Cables and hoses run along the iron column and saddle of a machine tool, and need something that cable ties can go round at any point over a length of 1 m. The part sits on a flat iron face with two M6 threads 1,044 mm apart. A bundle up to 60 mm thick lies on its outside, and a second one of 12 mm must pass between it and the face, with room to thread the ties. The bundle weighs up to 50 N over the metre and pulls parallel to the face, along the part or across it. The air carries oil mist. We need 60 a year.

A strip that stands off the face lets a tie go round anywhere, where single tie bases would fix the positions and need many more threads. I laser-cut it from 4 mm DC01, fold it four times into a flat hat and powder-coat it. No special tooling is needed for 60 a year.

The bridge is 1,000 mm long and leaves 30 mm behind it, enough for the 12 mm bundle and a finger with the tie. The strip is 25 mm wide, and the load acts across that width. Each end could turn on its single screw, so 50 N at midspan gives 50 × 1,044/4 = 13,050 N mm, and 13,050/417 mm³ is 31 MPa. Pulled straight off the face the strip is soft, but the bundle doesn't load it that way.

Each foot reaches 36 mm out from the bridge and has a 6.6 mm hole. The hole's centre is 18 mm from the upright, so a screw head clears the bend.

The model, in build123d:

```python
"""Tie rail. A bar that stands off its face, for cable ties to go round."""

import math
from itertools import pairwise
from build123d import *

X, Y, Z = Vector(1, 0, 0), Vector(0, 1, 0), Vector(0, 0, 1)
ADD, CUT = Mode.ADD, Mode.SUBTRACT


def about(middle, size):
    return middle - size / 2, middle + size / 2


def extent(span):
    return span[1] - span[0]


CLEARANCE = {4: 4.5, 5: 5.5, 6: 6.6, 8: 9, 10: 11, 12: 13.5, 16: 17.5, 20: 22, 24: 26, 30: 33}
RAIL_W = 25
RAIL_T = 4
RAIL_H = 30
RAIL_TOE = 36
TIE_RAIL = 1000


def sketch_plane(axis, span):
    """Sketches across x are drawn in (y, z), across y in (x, z), across z in (x, y)."""
    return {"x": Plane.YZ.offset(min(span)), "y": Plane.XZ.offset(-max(span)), "z": Plane.XY.offset(min(span))}[axis]


def rounds(axis, centres, d, span, mode=ADD):
    with BuildSketch(sketch_plane(axis, span)) as section:
        with Locations(*centres):
            Circle(d / 2)
    extrude(section.sketch, abs(extent(span)), mode=mode)


def setback(angle, t, r):
    return (r + t if angle > 0 else r) * math.tan(math.radians(abs(angle)) / 2)


def strip(plane, legs, t, width, r=None):
    """Sheet that leaves the plane's origin along x, its metal toward y: legs of (angle turned, length), each a bend and a flat."""
    at, way, r = Vector(), X, r or t
    with BuildSketch(plane) as section:
        with BuildLine():
            Line(at, at + Y * t)
            for (angle, length), (coming, _) in pairwise([*legs, (0, 0)]):
                side = Z.cross(way)
                if angle:
                    centre = at + side * (r + t if angle > 0 else -r)
                    for start in (at, at + side * t):
                        ThreePointArc(*(centre + (start - centre).rotate(Axis.Z, angle * k / 2) for k in range(3)))
                    at, way = centre + (at - centre).rotate(Axis.Z, angle), way.rotate(Axis.Z, angle)
                flat = way * (length - setback(angle, t, r) - setback(coming, t, r))
                for start in (at, at + Z.cross(way) * t):
                    Line(start, start + flat)
                at += flat
            Line(at, at + Z.cross(way) * t)
        make_face()
    extrude(section.sketch, width.length, width.normalized())


def point(axis, level, u, v):
    return Vector({"x": (level, u, v), "y": (u, level, v), "z": (u, v, level)}[axis])


def folded(axis, path, t, span, r=None):
    """Sheet with parallel bends; the metal lies to the left of path."""
    runs = [Vector(b) - Vector(a) for a, b in pairwise(path)]
    turns = [0, *(math.degrees(math.atan2(a.cross(b).Z, a.dot(b))) for a, b in pairwise(runs))]
    plane = sketch_plane(axis, span)
    start = Plane(plane.from_local_coords(path[0]), point(axis, 0, runs[0].X, runs[0].Y), plane.z_dir)
    strip(start, [(turn, run.length) for turn, run in zip(turns, runs)], t, plane.z_dir * abs(extent(span)), r)


length = TIE_RAIL

near, far = about(0, length)
with BuildPart() as rail:
    folded("x", [(near - RAIL_TOE, 0), (near, 0), (near, RAIL_H), (far, RAIL_H), (far, 0), (far + RAIL_TOE, 0)], RAIL_T, about(0, RAIL_W))
    rounds("z", [(0, y) for y in about(0, length + RAIL_TOE + 2 * RAIL_T)], CLEARANCE[6], (0, RAIL_T), CUT)

result = rail.part
```
